An open toothed belt (HTD 5M, 5 mm pitch, 25 wide, 1.6 thick without its teeth, teeth about 2.1 high) drives a carriage along a rail. This part grips the belt's end from the toothed side, under a flat clamp bar.

- The clamp bar is 45 wide and lies on the belt's back. It has four M4 clearance holes, at ±17.7 across the belt and ±15 along it from this part's middle.
- The belt pulls with up to 2,000 N.
- The rail's top lies 10.35 below the belt's back, and this part travels over it without touching.
- An inductive switch, flush with the rail's top, must sense this part. Its assured range is 1.62.
- The taut belt lifts the part by 0.25 to 0.4.
- Quantity: 160 a year.

The height comes from the switch. At 9.5 mm thick the jaw hangs 0.85 mm above the rail, and the taut belt lifts it to between 1.1 and 1.25 mm. That clears the rail and stays inside the 1.62 mm range.

I mill it from 6061 flat bar, 45 × 50 mm. A channel 1.6 mm deep lets the belt's back lie flush with the jaw's top, so the clamp bar bears on both. Nine cross gaps at 5 mm pitch take the teeth, at 2,000 / 9 = 222 N each. The lands between them are 2 mm wide, so the shear there is 222 / (2 × 25) = 4.4 MPa.

The gaps are 3 mm slots with round ends. Their straight part is 25 mm long, so the rounding lies outside the belt, and the channel is 28.4 mm wide to take it. Four M4 threads go right through.

CAD program (CadQuery, mm):

```python
"""Clamp jaw."""

import cadquery as cq

CELL = 45  # half the rail's height
AXIS_Z = 1.5 * CELL
BELT_W = 25
BELT_T = 1.6
BELT_PITCH = 5
PULLEY_R = 31.25
CLAMP_W = 45
CLAMP_Z = AXIS_Z + PULLEY_R + BELT_T  # the belt's back
JAW_L, JAW_T, JAW_Y, JAW_SCREW, JAW_WAY, JAW_GAP, JAW_DEEP = 50, 9.5, 155, (17.7, 15), 28.4, 3, 2.2
BOTH = (-1, 1)

JAW_SPOTS = [(s * JAW_SCREW[0], JAW_Y + t * JAW_SCREW[1]) for s in BOTH for t in BOTH]
JAW_GAPS = [JAW_Y - JAW_L / 2 + BELT_PITCH * k for k in range(1, JAW_L // BELT_PITCH)]


def make_clamp_jaw():
    """Takes nine of the belt's teeth. The belt runs along y, and z counts from the rail's underside.
    The part's middle is at x = 0, y = 155; its top, level with the belt's back, is z = 100.35."""
    return (
        cq.Workplane("XY", origin=(0, 0, CLAMP_Z))
        .pushPoints([(0, JAW_Y)])
        .rect(CLAMP_W, JAW_L)
        .extrude(-JAW_T)
        .pushPoints([(0, JAW_Y)])
        .rect(JAW_WAY, JAW_L)
        .cutBlind(-BELT_T)
        .pushPoints([(0, y) for y in JAW_GAPS])
        .slot2D(BELT_W + JAW_GAP, JAW_GAP)
        .cutBlind(-BELT_T - JAW_DEEP)
        .pushPoints(JAW_SPOTS)
        .hole(4)
    )


result = make_clamp_jaw()
```
